- Foot pedal for a tricycle ridden by children of two to four years. It turns freely on the crank's end.
- Datum: the flat end of the crank rod, on its axis.
- Rod: 10 mm steel with 0.08 mm of paint, straight for 79 mm inward from the datum, then bent away. Its end must be covered.
- The part must stay on the rod without a nut, and must not creep inward to the bend.
- Room: nothing further than 35 mm from the rod's axis, for ground clearance.
- Load: 250 N down at the middle, from a shoe about 65 mm wide.
- Wet, sandy, often barefoot.
- Two per tricycle, 40,000 a year.

The foot needs a broad face and the ground needs a small one. At 80 x 56 x 27 mm the furthest corner is 31 mm from the rod's axis. The ends are fully rounded for bare feet.

It is a PP moulding, parted at mid-height. A solid block would cool slowly and sink, so each face is made of four oval ribs, 2.4 mm thick, with drafted grooves between them. They also give the shoe grip.

A side core forms a blind bore of 10.4 mm, which leaves 0.24 mm of play over the painted rod. The floor of the bore is 3.3 mm thick. It covers the rod's end and stops the pedal from moving inward.

Two cross bars stand in the open middle with a 2.8 mm slit between them. A bought push-on washer, 1.9 mm thick, is dropped into the slit and bites the rod as the pedal is pushed home. It then keeps the pedal from coming off.

The model, in CadQuery:

```python
"""Pedal.

The origin is the middle of the pedal, on the rod's axis. The rod comes in from -x,
and its end, the brief's datum, lies at x = 36.5, 0.2 mm short of the bore's floor.
"""

from math import radians, tan
import cadquery as cq

DRAFT = 0.6
PLAY = 0.4
ROD_D = 10
PEDAL_L = 80
PEDAL_W = 56
PEDAL_H = 27
PEDAL_RINGS, RING_PITCH, PEDAL_RIB, SLIT = 4, 4.4, 2.4, 2.8
PEDAL_END = 3.3
WALL = 2.5
SLOPE = tan(radians(DRAFT))


def pedal_bore():  # blind: its floor meets the rod's end and stops the pedal inward, the retainer stops it outward
    r, floor, mouth = (ROD_D + PLAY) / 2, PEDAL_L / 2 - PEDAL_END, PEDAL_RINGS * RING_PITCH - PEDAL_L / 2
    return (
        cq.Workplane("XY")
        .polyline([(floor, 0), (floor, r), (mouth, r), (-PEDAL_L, r + (PEDAL_L + mouth) * SLOPE), (-PEDAL_L, 0)])
        .close()
        .revolve(360, (0, 0, 0), (1, 0, 0))
    )


top = PEDAL_H / 2
inner = (PEDAL_RINGS - 1) * RING_PITCH + PEDAL_RIB
down = cq.Plane(origin=(0, 0, top), xDir=(1, 0, 0), normal=(0, 0, -1))

part = (
    cq.Workplane("XY")
    .slot2D(PEDAL_L, PEDAL_W)
    .extrude(top, taper=1)
    .faces(">Z")
    .edges()
    .fillet(1)
)

# middle openings: a slit between two ribs, and a round-ended window on either side
half_w = PEDAL_W / 2 - inner
arc_x = (PEDAL_L - PEDAL_W) / 2
rib_x = SLIT / 2 + PEDAL_RIB
window = (
    cq.Workplane(down)
    .moveTo(rib_x, -half_w)
    .lineTo(arc_x, -half_w)
    .threePointArc((arc_x + half_w, 0), (arc_x, half_w))
    .lineTo(rib_x, half_w)
    .close()
    .extrude(top, taper=1)
)
slit = cq.Workplane(down).rect(SLIT, 2 * half_w).extrude(top, taper=1)
part = part.cut(window).cut(window.mirror("YZ")).cut(slit)

# grooves between the rings, kept clear of the wall around the rod
rod_wall = cq.Workplane("YZ").circle(ROD_D / 2 + PEDAL_RIB).extrude(PEDAL_L / 2, both=True)
for k in range(1, PEDAL_RINGS):
    outer, inner = (k - 1) * RING_PITCH + PEDAL_RIB, k * RING_PITCH
    core = (
        cq.Workplane(down)
        .slot2D(PEDAL_L - 2 * inner, PEDAL_W - 2 * inner)
        .extrude(top - WALL / 2, taper=-1)
    )
    groove = (
        cq.Workplane(down)
        .slot2D(PEDAL_L - 2 * outer, PEDAL_W - 2 * outer)
        .extrude(top - WALL / 2, taper=1)
        .cut(core)
        .cut(rod_wall)
    )
    part = part.cut(groove)

result = part.mirror("XY", union=True).cut(pedal_bore())
```
